The electronics and camera of our underwater vehicle sit in a pressure hull, and the camera tilts and looks out through its wall. Please design that wall: the cylinder between two aluminium end caps.

- Caps: the flanges bear on the cylinder's ends, 304.8 mm apart. Each spigot is 192.1 mm in diameter and 13 long. Its seal groove starts 4 mm from the flange, is 4.6 wide and has a floor of 186.5 diameter, for a square ring of 3.4 section.
- Inside: a carrier of 188.4 mm diameter slides in from one end.
- Outside: sponge-lined frame rings with a bore of 204.6 mm go over it.
- Pressure: 0.3 MPa from outside, in water at 2 to 30 °C.

The caps come off often, so the seals must go in without being cut. Ten a year.

A camera that looks through the wall needs clear material, and ten a year rules out a special moulding. Stock cast acrylic tube fits between carrier and frame rings: 203.2 outside, 190.5 bore. It is sawn, then faced to 304.8 mm.

Its 6.35 mm wall should buckle near 2.6·3,000·(6.35/203.2)^2.5/(304.8/203.2) = 0.90 MPa, three times the load; a pressure test must confirm that.

Stock bore isn't true enough for a seal, so each end is bored to 192.5 for 14 mm, just deeper than the spigot. That leaves (192.5 − 186.5)/2 = 3.0 mm for the 3.4 mm ring, a squeeze of 12%. The spigot has 0.4 mm of play, more than the 0.25 mm by which acrylic outshrinks aluminium over 28 °C.

The ring stands at 193.3 mm in its groove. A 15° lead-in, 2.5 mm long, opens the mouth to 193.8, so the ring enters without meeting an edge.

The part in CadQuery (millimetres):

```python
"""Main tube."""

from math import radians, tan
import cadquery as cq

TUBE_OD, TUBE_ID, TUBE_L = 203.2, 190.5, 304.8
TUBE_SEAT, SEAT_L = 192.5, 14  # each end is bored 0.1 plus, and cleans up in tube that is 1.5 off in size or roundness
LEAD_L, LEAD_ANGLE = 2.5, 15  # lead-in of every seal seat


def flipped(corners):
    return [(x, -y) for x, y in corners]


def lead_mouth(seat):
    return seat + 2 * LEAD_L * tan(radians(LEAD_ANGLE))


def tube_section(outside, bore, seat, length):
    """Half the section of a hull's tube, with a seal seat in each end."""
    end = length / 2
    half = [
        (outside / 2, end),
        (lead_mouth(seat) / 2, end),
        (seat / 2, end - LEAD_L),
        (seat / 2, end - SEAT_L),
        (bore / 2, end - SEAT_L),
    ]
    return cq.Workplane("XZ").polyline([*half, *flipped(half)[::-1]]).close()


tube = tube_section(TUBE_OD, TUBE_ID, TUBE_SEAT, TUBE_L).revolve(360, (0, 0, 0), (0, 1, 0))

result = tube
```
